A servo motor's stator core is split, so that ready-wound coils can be slid onto its twelve teeth from outside. This sheet forms the teeth; a separate ring closes the magnetic path. Sizes are from the motor's axis.

- 82 sheets make a stack 41 mm high.
- The rotor inside is 28.6 mm in diameter, has eight poles and needs 0.3 mm of air all round.
- Teeth stand every 30 degrees. Their ends enter grooves in the ring, 4.32 mm wide, with floors 25.52 mm from the axis.
- Coil bobbins have openings 4.3 mm wide and seat 15.1 mm from the axis.
- The teeth must keep their places while the coils go on.
- The field alternates at up to 400 Hz; peak torque on the stack is 3.82 Nm.
- 4.92 million sheets a year.

At nearly five million a year this is a stamping. Electrical steel M400-50A, 0.5 mm thick, gives the 41 mm stack and limits eddy currents at 400 Hz.

The bore is 29.2 mm, which leaves 0.3 mm round the rotor. Each tooth has parallel sides 4.2 mm apart, so a bobbin slides on with 0.05 mm a side and the ring's groove has 0.06 mm a side. The tooth ends 25.5 mm from the axis, only 0.02 mm short of the groove's floor, because air there weakens the field.

Bridges 0.5 mm thick join neighbouring teeth at the bore. They keep the star in one piece while the coils go on. They also let some flux bypass the coils, so they are kept thin. The outline's corners are rounded to 0.3 mm for the punch. Peak torque is 22 N a tooth, spread over 82 sheets.

The model, in CadQuery:

```python
"""Tooth lamination."""

import math
import cadquery as cq

TEETH = 12
SHEET_T = 0.5
STATOR_BORE = 29.2
TOOTH_W = 4.2
TOOTH_ROOT = 15.1
TOOTH_END = 25.5
BRIDGE = 0.5
BRIDGE_W = 2.2
PUNCH_R = 0.3
PITCH = 360 / TEETH


def polar(radius, angle):
    return radius * math.cos(math.radians(angle)), radius * math.sin(math.radians(angle))


def turned(point, angle):
    """The point (x, y) turned about the axis."""
    c, s = polar(1, angle)
    return point[0] * c - point[1] * s, point[0] * s + point[1] * c


def star_corners():
    """Twelve teeth, whose tips hang together by thin bridges."""
    floor = turned((STATOR_BORE / 2 + BRIDGE, -BRIDGE_W / 2), PITCH / 2)
    half = [(TOOTH_END, TOOTH_W / 2), (TOOTH_ROOT, TOOTH_W / 2), floor]
    tooth = [(x, -y) for x, y in half[::-1]] + half
    return [turned(corner, k * PITCH) for k in range(TEETH) for corner in tooth]


corners = star_corners()
star = cq.Sketch().polygon(corners + corners[:1]).vertices().fillet(PUNCH_R).reset()

result = (
    cq.Workplane("XY")
    .placeSketch(star)
    .extrude(SHEET_T)
    .faces(">Z")
    .workplane(origin=(0, 0, SHEET_T))
    .hole(STATOR_BORE)
)
```
